Needed: the piece between an outrunner motor and its propeller, for the anticlockwise rotors of a small quadcopter, 50 a year.

- Motor: flat top, 28 mm across, with three M2 threads on an 11 mm circle, 4.5 mm deep. The 4 mm shaft stands 2 mm proud and centres the piece.
- Propeller: 5 mm bore, 13 mm hub. Hubs from 7 to 11 mm thick must fit.
- Above the hub goes a nut, M5 × 0.8, right-hand, threaded 10 mm deep.
- Peak torque 0.15 N m, thrust 10 N, 8,500 rpm. Run-out matters more than strength.
- The propeller must sit flat, clear of any screw heads.

Run-out decides the process: flange, stud and centring bore are all turned about one axis from 6061 bar. The bore is 4.03 mm, a close fit on the 4 mm shaft, and 3 mm deep, so the shaft's end doesn't touch.

The flange is 17 mm across and 6.5 mm thick. Three M2 screws stand in 4.2 mm counterbores, 3.5 mm deep, which puts their 2 mm heads 1.5 mm below the propeller's seat and leaves 3 mm of metal under them. At peak torque each screw takes 0.15/0.0055/3 = 9 N.

The 5 mm stud is 17 mm long. A 7 mm hub leaves 10 mm of it, which just fills the nut's thread; an 11 mm hub leaves 6 mm, about seven turns. It is black anodised.

The part in CadQuery (millimetres):

```python
"""Prop adapter."""

import math
import cadquery as cq

M2_CLEAR = 2.4
LEAD_IN = 0.5
ADAPTER_D, ADAPTER_H, ADAPTER_PCD = 17, 6.5, 11
ADAPTER_CBORE_D, ADAPTER_CBORE_H, PILOT_D, PILOT_H = 4.2, 3.5, 4.03, 3
ADAPTER_HOLES = [(ADAPTER_PCD / 2 * math.cos(math.radians(a)), ADAPTER_PCD / 2 * math.sin(math.radians(a))) for a in (0, 120, 240)]
STUD_D = 5
STUD_L = 17


def half_section(*points):
    """The face to revolve about z, from (radius, z) points."""
    return cq.Workplane("XZ").polyline(points).close()


r, stud, top = ADAPTER_D / 2, STUD_D / 2, ADAPTER_H + STUD_L
adapter = half_section((0, 0), (r, 0), (r, ADAPTER_H - LEAD_IN), (r - LEAD_IN, ADAPTER_H), (stud, ADAPTER_H), (stud, top - LEAD_IN),
                       (stud - LEAD_IN, top), (0, top)).revolve(360, (0, 0, 0), (0, 1, 0))
adapter = adapter.cut(cq.Workplane("XY").circle(PILOT_D / 2).extrude(PILOT_H))  # pilot on the motor shaft
adapter = (
    adapter.copyWorkplane(cq.Workplane("XY", origin=(0, 0, ADAPTER_H)))
    .pushPoints(ADAPTER_HOLES)
    .cboreHole(M2_CLEAR, ADAPTER_CBORE_D, ADAPTER_CBORE_H)
)

result = adapter
```
